Design the hand of a 1.7 kg classroom robot. It has no moving fingers; it pushes and scoops light things, and it hits the floor when the robot falls.

- It bolts to the outer face of an upright wall on the wrist, 29 mm wide and ending 30 mm above the wrist's base.
- Four M2 screws, 8 mm to each side of the middle, 11 and 27 mm above that base. Their nuts sit in the wall.
- Useful reach: 50 to 60 mm from the base, curving inward.
- Payload 50 g. The elbow, 49.5 mm behind the base, can stall at 1.5 N m against a fixed object.
- Screw heads must not stand proud.
- 6,000 a year.

The stalled elbow loads the hand far more than the payload does: 1.5 N m over 104.5 mm is 14 N at the tip. At the upper screws, 28 mm from the tip, that bends a section 3.2 mm thick with two screw sinks in it. 14.4 x 28 / 30 mm³ gives about 13 MPa, which PC-ABS carries easily, and it takes knocks.

So the hand is a moulded paddle 26 mm wide, reaching 55 mm. The lower part is a flat 3.2 mm seat on the wall. Above the wall it thickens inward to 5 mm and curves in by about 11 mm to scoop. A solid 5 mm finger would cool slowly and sink, so three flutes 5.4 mm wide hollow its inner side. They leave a 2.2 mm back and ribs between them, 1.6 mm thick at the lower end. The 5 and 2.2 mm are measured square to the wall; square to the curve, the finger thins to 4 mm at the tip and the back to 1.9 mm at the flutes' upper ends.

The heads lie in sinks 1.8 mm deep, with 1.4 mm of plastic under them. The mould's parting follows the finger's curve, along the edge of the back. Without draft the flutes, the outline and the step above the seat would scuff as the hand leaves the mould, so their walls have 1°. It adds up over the depth of the curve: toward the tip the flutes widen to 5.8 mm and the ribs thin to 1.2 mm.

The part in CadQuery (millimetres):

```python
"""Hand. A curved paddle, ribbed inside.

Z runs up from the wrist's base to the fingertip, Y points outward; the outer face of the wrist's wall (the palm) lies at Y = 12.7.
"""

import cadquery as cq

GRID = 8
M2_HOLE, M2_SINK, M2_SINK_DEPTH = 2.2, 4.3, 1.5
PALM_WALL = 12.7
HAND_SCREWS = [(x, z) for x in (-GRID, GRID) for z in (11, 11 + 2 * GRID)]
HAND_THICK, FINGER_THICK, FINGER_WEB, HAND_HALF, HAND_ROOT, HAND_KNUCKLE, HAND_TIP = 3.2, 5, 2.2, 13, 2, 30.5, (5, 55.5)
FLUTE, FLUTE_PITCH = 5.4, 7
HAND_DRAFT = 1  # on the outline, the flutes and the step above the seat, which all leave the mould along Y


def both_sides(points):
    """An outline from its right half."""
    return [*points, *[(-x, y) for x, y in reversed(points) if x]]


def hand_curve(depth):
    """Three points on the finger's arc, so deep under its back."""
    back = PALM_WALL + HAND_THICK - depth
    return (back, HAND_KNUCKLE), (back - 3.8, (HAND_KNUCKLE + HAND_TIP[1]) / 2), (HAND_TIP[0] - depth, HAND_TIP[1])


def hand_slab(front, back, half):
    """The layer of the hand between two depths under its back."""
    outer, inner = hand_curve(front), hand_curve(back)
    return (
        cq.Workplane("YZ")
        .moveTo(outer[0][0], 0)
        .lineTo(*outer[0])
        .threePointArc(outer[1], outer[2])
        .lineTo(*inner[2])
        .threePointArc(inner[1], inner[0])
        .lineTo(inner[0][0], 0)
        .close()
        .extrude(half, both=True)
    )


tip, web = HAND_TIP[1], FINGER_WEB
back = PALM_WALL + HAND_THICK
plan = both_sides([(HAND_HALF - 1.5, HAND_ROOT), (HAND_HALF, HAND_ROOT + 1.5), (HAND_HALF, HAND_KNUCKLE + 2), (HAND_HALF - 1, tip - 4), (HAND_HALF - 4.5, tip - 0.5)])

# the seat on the palm
seat = (
    cq.Workplane("XZ", origin=(0, PALM_WALL, HAND_KNUCKLE / 2))
    .rect(3 * HAND_HALF, HAND_KNUCKLE + 0.2)
    .extrude(FINGER_THICK, taper=-HAND_DRAFT)
)

# they widen toward the inner side
flute_outlines = (
    cq.Sketch()
    .rarray(FLUTE_PITCH, 1, 3, 1)
    .rect(FLUTE, tip - HAND_KNUCKLE - 7)
    .reset()
    .vertices()
    .fillet(1)
)
flutes = (
    cq.Workplane("XZ", origin=(0, back - web, (HAND_KNUCKLE + tip - 3) / 2))
    .placeSketch(flute_outlines)
    .extrude(20, taper=-HAND_DRAFT)
    .intersect(hand_slab(web, FINGER_THICK + 1, HAND_HALF + 1))
)

# widest at the back, where the mould parts
outline = (
    cq.Workplane("XZ", origin=(0, back, 0))
    .polyline(plan)
    .close()
    .extrude(20, taper=HAND_DRAFT)
)

hand = (
    hand_slab(0, FINGER_THICK, HAND_HALF + 1)
    .cut(seat)
    .cut(flutes)
    .intersect(outline)
    .copyWorkplane(cq.Workplane("ZX", origin=(0, back, 0)))
    .pushPoints([(z, x) for x, z in HAND_SCREWS])
    .cboreHole(M2_HOLE, M2_SINK, M2_SINK_DEPTH + 0.3)
)

result = hand
```
